A 70 mm² aluminium conductor is crimped on site into this half of a cable lug, which hands its 250 A to an 18.5 mm copper head. The fitter's hexagonal die 18 suits a DIN 46329 tube, 18.5 mm outside and 11.2 mm inside. Once crimped, the lug goes up a 19.5 mm rubber bore, and the conductive sleeve round it ends 73 mm from the joint with the head; the cable's insulation has to enter that sleeve too. Pits may flood, so moisture in the strands must not reach the copper.

The barrel is aluminium 1350, the same metal as the strands and soft enough to crimp well. The die sets its section of 18.5 by 11.2 mm, which is 170 mm² and carries 1.5 A/mm².

It is 54 mm long, so the cable's insulation can enter the sleeve by up to 19 mm. The bore is 45 mm deep and blind. Past the drill's point, 7 mm of solid metal remains, which keeps strands and moisture away from the copper joint.

A solid, overlong slug is inertia-welded to the head first, because a finished tube could distort under the weld's thrust. The flash is then turned off, and the barrel is turned and drilled true to the head. A 0.5 mm chamfer at the mouth leads the strands in, and the whole lug is tinned.

CAD program (build123d, mm):

```python
"""Lug barrel."""

from math import radians, tan
from build123d import *

LUG_D, BARREL_BORE_D = 18.5, 11.2  # section of a DIN 46329 aluminium barrel, die 18
BARREL_L, BARREL_DEPTH, BARREL_CHAMFER = 54, 45, 0.5
DRILL_POINT = tan(radians(20)) / 2  # height of a 140 degree point, in diameters
ON_BASE = (Align.CENTER, Align.CENTER, Align.MIN)


def outline(points):
    """A face through corners (x, y) or rounded corners (x, y, radius)."""
    with BuildSketch(mode=Mode.PRIVATE) as face:
        Polygon(*[p[:2] for p in points], align=None)
        for x, y, radius in (p for p in points if len(p) == 3):
            fillet(face.vertices().sort_by_distance((x, y, 0))[0], radius)
    return face.sketch


def turned(points, axis=Axis.Z, plane=Plane.XZ):
    """A half section revolved about an axis."""
    with BuildPart(mode=Mode.PRIVATE) as body:
        with BuildSketch(plane):
            add(outline(points))
        revolve(axis=axis)
    return body.part


def drilled(d, depth):
    """A hole down from z = 0 that ends in a 140 degree point."""
    return turned([(0, 0), (d / 2, 0), (d / 2, -depth), (0, -depth - DRILL_POINT * d)])


with BuildPart() as barrel:
    Cylinder(LUG_D / 2, BARREL_L, align=ON_BASE)
    with Locations((0, 0, BARREL_L)):
        add(drilled(BARREL_BORE_D, BARREL_DEPTH), mode=Mode.SUBTRACT)
    chamfer(barrel.edges().group_by(Axis.Z)[-1], BARREL_CHAMFER)

result = barrel.part
```
